The floor of a relay socket closes a housing that is 82.1 x 13.6 mm inside, and it hangs the socket on a 35 mm rail with 1.0 mm lips or locates it on a panel under an M3 screw at x 45.1. With x from the housing's left end and z from the foot, the rail recess runs from x 23.6 to 59.0 with its floor at z 3.4, snap windows 4.9 x 2.9 mm start at z 1.8, centred at x 19.2 and 64.0 on both sides, and a latch 6.6 mm wide with 10.6 mm wings slides in from the right end. It must also hold up five 5.8 mm square nuts, undersides at z 6.2, 19.3, 32.4, 19.7 and 6.2 and x 6.0, 14.8, 23.3, 68.4 and 78.1, against a screwdriver's push, keep them in place when their screws are out (cross walls in the housing, 6.2 mm apart at the nuts, hold them lengthwise and stop them turning), and insulate 250 V conductors from the rail (V-0); 300,000 a year. The conductors' five contact tangs, undersides at z 12.8, need support too when the relay is pushed in: three on the centreline at x 28.85, 34.05 and 39.25, and two at x 52.0, 3.75 mm to each side of it.

Insulation comes first: a 1.2 mm floor, pierced only for the panel screw, lies over the rail, with rims up to z 10 along its sides. PBT-GF30 V0 is stiff enough for the tall supports, and injection moulding makes floor, hook and pillars in one shot.

The highest nut needs a pillar nearly 28 mm tall. A solid one would sink and cool slowly, so the three tall pillars are H sections with 0.9 mm ribs and 0.5° draft. Only the legs that carry the cheeks are thicker: 1.6 mm at the top and up to 2.1 mm at the floor. That is a weak spot: on a 1.2 mm floor they cool last and can still sink. They should start at 0.9 mm like the ribs, since they only have to locate the nuts. Cheeks rise 2.0 mm beside each nut with 0.2 mm play, so a withdrawn screw finds its thread again.

At the left of the recess a fixed hook reaches 2.5 mm into it, behind the rail's lip. Its 1.2 mm slot ends in a wedge that presses the lip against the recess floor. At the right, a T-shaped groove holds the latch by its wings. Four barbs snap into the windows. A 2.8 mm peg, 39 mm from the screw bore, stops the socket turning on a panel.

The part in build123d (millimetres):

```python
"""Base."""

from math import radians, tan
from build123d import *

LENGTH, WIDTH, WALL, DRAFT = 84.1, 15.6, 1.0, 0.5
LOW_TOP, MID_TOP, TOWER_TOP, COIL_TOP = 20.2, 33.3, 46.4, 33.7
WINDOW_X = (19.2, 64.0)
WINDOW_L = 4.9
WINDOW_Z = 1.8
RAIL_X = 23.6
RAIL_W = 35.4
RAIL_Z = 3.4
RAIL_SLOT = 1.2
HOOK_REACH = 2.5
WEDGE = 0.5
BOSS_X, BOSS_D, PIP_PITCH, PIP_D, PIP_H = 45.1, 5.5, 39.0, 2.8, 2.0  # the pip clears the panel as the socket tilts onto a 7.5 rail
BORE_D = 3.5
FLOOR_T = 1.2
RIM_Z = 6.0
FENCE_Z = 10.0
RIB = 0.9
PILLAR_L = 4.6
PILLAR_W = 4.6
FOOT_RIB_X = 12.5
CHEEK_L, CHEEK_H = 1.6, 2.0
FIT = 0.1
SEAT = 0.15
PLAY = 0.2
BARB = 0.5
CORNER_R = 0.5
RAIL_END, LIP_Z = RAIL_X + RAIL_W, RAIL_Z - RAIL_SLOT
BLADE_X = 28.85
BLADE_PITCH = 5.2
COIL_BLADE_X = 52.0
COIL_BLADE_Y = 3.75
ROW_X = [BLADE_X + i * BLADE_PITCH for i in range(3)]
SCREW_L = 6.0
HEAD_H = 2.0
PLATE_H = 1.7
NUT_W = 5.8
NUT_H = 3.0
ROOF = 2.6
HEADROOM = 0.4
LEAD_IN = 0.4
STRIP_T = 0.8
WEB_Y = 4.8
BAND_W = 3.6
TANG_Z = 12.8
LIFT = SCREW_L - PLATE_H - STRIP_T  # the thread leaves the nut here, with the head still short of the roof
PAD_DROP, NUT_DROP = ROOF + HEADROOM + LIFT + HEAD_H + PLATE_H, STRIP_T + NUT_H
TERMINALS = {  # screw x, pad z, side of the web, contact x, contact y
    "11": (6.0, LOW_TOP - PAD_DROP, -1, ROW_X[2], 0),
    "14": (14.8, MID_TOP - PAD_DROP, 1, ROW_X[1], 0),
    "12": (23.3, TOWER_TOP - PAD_DROP, -1, ROW_X[0], 0),
    "A1": (68.4, COIL_TOP - PAD_DROP, 1, COIL_BLADE_X, COIL_BLADE_Y),
    "A2": (78.1, LOW_TOP - PAD_DROP, -1, COIL_BLADE_X, -COIL_BLADE_Y),
}
LATCH_TOP = 3.2
LATCH_W = 6.6
WING_W = 10.6
WING_Z = 1.5
UP = (Align.CENTER, Align.CENTER, Align.MIN)
FROM_LEFT, FROM_BELOW, FROM_ABOVE = (Align.MIN, Align.CENTER), (Align.CENTER, Align.MIN), (Align.CENTER, Align.MAX)
SIDES = (-1, 1)


def lean(height):
    return height * tan(radians(DRAFT))


def drafted(x, y, length, width, tip_z, root_z):
    """A block with these sizes at its tip, which grows by the draft toward its root."""
    grow = 2 * lean(abs(root_z - tip_z))
    with BuildPart() as block:
        with BuildSketch(Plane.XY.offset(root_z)), Locations((x, y)):
            Rectangle(length + grow, width + grow)
        extrude(amount=tip_z - root_z, taper=DRAFT)
    return block.part


def latch_groove():
    """The groove for the latch's wings, drafted toward its outer end. Its inner end sets the latch for assembly."""
    with BuildPart() as groove:
        with BuildSketch(Plane.YZ.offset(RAIL_END + WALL)), Locations((0, WING_Z - FIT)):
            Rectangle(WING_W + 2 * PLAY, LATCH_TOP + PLAY + FIT - WING_Z, align=FROM_BELOW)
        extrude(amount=LENGTH - RAIL_END, taper=-DRAFT)
    return groove.part


def hook_slot():
    """The slot behind the fixed hook, for the rail's lip, eased so that the socket tilts on, and drafted toward both sides."""
    mouth = HOOK_REACH + PLAY
    with BuildPart() as slot:
        with BuildSketch(Plane.XZ), Locations((RAIL_X, LIP_Z)):
            Polygon((-PLAY, WEDGE), (WEDGE - PLAY, 0), (mouth / 2, 0), (mouth, -0.3), (mouth, RAIL_SLOT), (-PLAY, RAIL_SLOT), align=None)
        extrude(amount=WIDTH / 2, both=True, taper=-DRAFT)
    return slot.part


def nut_cheeks(x, seat, floor):
    """They rise from a pillar on both sides of its nut, and keep it under the screw when that is fully undone."""
    face = NUT_W / 2 + PLAY
    width = face + WALL - PILLAR_W / 2
    with BuildPart() as cheeks:
        add(drafted(x, (PILLAR_W + width) / 2, CHEEK_L, width, seat + CHEEK_H, floor))
        with BuildSketch(Plane.YZ.offset(x)), Locations((0, seat)):
            Polygon((0, 0), (face, 0), (face + lean(CHEEK_H), CHEEK_H - 2 * LEAD_IN), (face + LEAD_IN, CHEEK_H), (0, CHEEK_H), align=None)
        extrude(amount=CHEEK_L, both=True, mode=Mode.SUBTRACT)
        mirror(about=Plane.XZ)
    return cheeks.part


length, width, floor = LENGTH - 2 * (WALL + FIT), WIDTH - 2 * (WALL + FIT), RAIL_Z + FLOOR_T
with BuildPart() as base:
    with BuildSketch(), Locations((LENGTH / 2, 0)):
        RectangleRounded(length, width, CORNER_R)
    extrude(amount=FENCE_Z, taper=DRAFT)
    with BuildSketch(Plane.XY.offset(floor)), Locations((LENGTH / 2, 0)):
        RectangleRounded(length - 2 * WALL, 2 * (WEB_Y + STRIP_T + SEAT), CORNER_R)
    tray = extrude(amount=FENCE_Z, taper=-DRAFT, mode=Mode.PRIVATE)
    add(tray.fillet(0.3, tray.edges().group_by(Axis.Z)[0]), mode=Mode.SUBTRACT)
    with BuildSketch(Plane.XZ):  # the rim stays high over the rail, for creepage and stiffness
        with Locations((0, RIM_Z), (LENGTH, RIM_Z)):
            Trapezoid(2 * (FOOT_RIB_X + WALL), FENCE_Z - RIM_Z, 60, rotation=180, align=FROM_ABOVE)
    extrude(amount=WIDTH, both=True, mode=Mode.SUBTRACT)
    with BuildSketch(Plane.XZ):  # recess and fixed hook for the TH35 rail
        Polygon((RAIL_X, 0), (RAIL_END + lean(RAIL_Z), 0), (RAIL_END, RAIL_Z), (RAIL_X + HOOK_REACH, RAIL_Z),
                (RAIL_X + HOOK_REACH, LIP_Z - 0.8), align=None)
    extrude(amount=WIDTH, both=True, mode=Mode.SUBTRACT)
    add([hook_slot(), latch_groove()], mode=Mode.SUBTRACT)
    add(drafted((RAIL_END + LENGTH) / 2, 0, LENGTH - RAIL_END, LATCH_W + 2 * PLAY, RAIL_Z, 0), mode=Mode.SUBTRACT)
    with BuildSketch():  # cored foot
        for start, end in ((WALL + FIT + FLOOR_T, FOOT_RIB_X - RIB / 2), (FOOT_RIB_X + RIB / 2, RAIL_X - PLAY - FLOOR_T)):
            with Locations((start, 0)):
                RectangleRounded(end - start, width - 2 * FLOOR_T, CORNER_R, align=FROM_LEFT)
    extrude(amount=RAIL_Z, taper=DRAFT, mode=Mode.SUBTRACT)

    # pip and boss, for a panel
    with Locations((BOSS_X - PIP_PITCH, 0, -PIP_H)):
        Cone(PIP_D / 2 - lean(PIP_H + RAIL_Z), PIP_D / 2, PIP_H + RAIL_Z, align=UP)
    chamfer(base.edges().sort_by(Axis.Z)[0], 0.2)
    with Locations((BOSS_X, 0, floor)):
        Cylinder(BOSS_D / 2 + PLAY, RIM_Z - floor, align=UP)
    with Locations((BOSS_X, 0, 0)):
        Cone(BOSS_D / 2 - lean(floor), BOSS_D / 2, floor, align=UP)
        Cone(BORE_D / 2 + lean(RIM_Z), BORE_D / 2, RIM_Z, align=UP, mode=Mode.SUBTRACT)

    root, crest, catch = width / 2 - FIT, WIDTH / 2 - WALL + BARB, WINDOW_Z + FIT
    for x in WINDOW_X:  # barbs
        with BuildSketch(Plane.YZ.offset(x)):
            Polygon((root, catch), (crest, catch), (crest, catch + 0.9), (root, catch + 2.5), align=None)
            mirror(about=Plane.YZ)
        extrude(amount=WINDOW_L / 2 - PLAY, both=True)
    for x, z, _, clip_x, clip_y in TERMINALS.values():  # pillars under the nuts and the contacts
        for side in SIDES:
            add(drafted(x, side * PILLAR_W / 2, PILLAR_L, RIB, z - NUT_DROP - SEAT, floor))
        add(nut_cheeks(x, z - NUT_DROP - SEAT, floor))
        if z > LOW_TOP:
            add(drafted(x, 0, RIB, PILLAR_W, z - SCREW_L, floor))
        add(drafted(clip_x, clip_y, *((BAND_W, RIB) if clip_y else (RIB, BAND_W)), TANG_Z - SEAT, floor))

result = base.part
```
